- Function: inner skin of a sound-insulated door with a window. It closes the door's tray over a rock-wool slab and is the face that the seal presses on.
- Datum: middle of the door, seen from outside.
- The tray is 955 wide and 1,760 high; its flanges end 43.5 mm behind the outer face. The door may be 45 mm thick in all.
- Window opening in the outer skin: 490 x 380 mm, corner radius 85, centred 10 mm right and 412 mm up. Its rubber reaches 16 mm beyond that opening.
- A 14 mm latch shaft passes 400 mm left of the middle.
- The seal bears on the outer 21 mm all round. A switch plunger presses 350 mm left, 43 mm below the top edge.
- Warm, oily air. 120 a year.

Only 1.5 mm is left between the tray's flanges and the door's full thickness, so the back is a flat 1.5 mm sheet of S235. It is laser-cut to the tray's outline, 955 x 1,760 mm, and welded to the flange edges. Seal and switch plunger then meet a smooth plane with no screw heads.

The window hole is 530 x 420 mm with corners of 105 mm, which is 20 mm larger all round than the outer opening. The glazing rubber reaches 16 mm, so a fitter can still get at its inner lip from behind. The latch shaft has an 18 mm hole, 2 mm clear all round.

The sheet is not perforated. It blocks sound and keeps oil off the wool's face, but it gives up the absorption that a perforated skin would add.

Round the window the slab is cut out to the same line as the sheet. With a plain hole its edge would stand bare to the oily air, 30 mm deep. So a collar of 1.5 mm sheet, 42 mm deep, is welded into the hole, flush with the back. It is a strip 1,715 mm long, bent to the hole's line. It ends 0.5 mm short of the outer skin, and mastic closes that gap after painting, before the rubber goes in. The collar leaves 527 x 417 mm open, which is 2.5 mm clear of the rubber all round.

CAD program (CadQuery, mm):

```python
"""Control door back.

x = 0 is the middle of the door, y runs inward from its outer face, and z is
counted from the ground: the middle of the door lies at z = 1370.
"""

import cadquery as cq

DOOR_WIDE = 955
DOOR_DEEP = 45
CONTROL_DOOR_Z = (490, 2250)
LATCH_X = -400
WINDOW_X, WINDOW_Z, WINDOW = 10, 1782, (490, 380, 85)
SHEET = 1.5
COLLAR_DEEP = 42  # ends 0.5 short of the outer skin, for mastic


def middle(bay):
    return (bay[0] + bay[1]) / 2


def window(more=0, deep=SHEET):
    opening = (
        cq.Sketch()
        .rect(WINDOW[0] + 2 * more, WINDOW[1] + 2 * more)
        .vertices()
        .fillet(WINDOW[2] + more)
    )
    return (
        cq.Workplane("XZ", origin=(WINDOW_X, DOOR_DEEP, WINDOW_Z))
        .placeSketch(opening)
        .extrude(deep)
    )


def door_back(levels, opening):
    return (
        cq.Workplane("XZ", origin=(0, DOOR_DEEP, middle(levels)))
        .rect(DOOR_WIDE, levels[1] - levels[0])
        .moveTo(LATCH_X, 0)
        .circle(18 / 2)
        .extrude(SHEET)
        .cut(opening)
    )


def collar():
    """Welded into the window hole; it keeps oil out of the wool's cut edge."""
    return window(20, COLLAR_DEEP).cut(window(20 - SHEET, COLLAR_DEEP))


result = door_back(CONTROL_DOOR_Z, window(20)).union(collar())
```
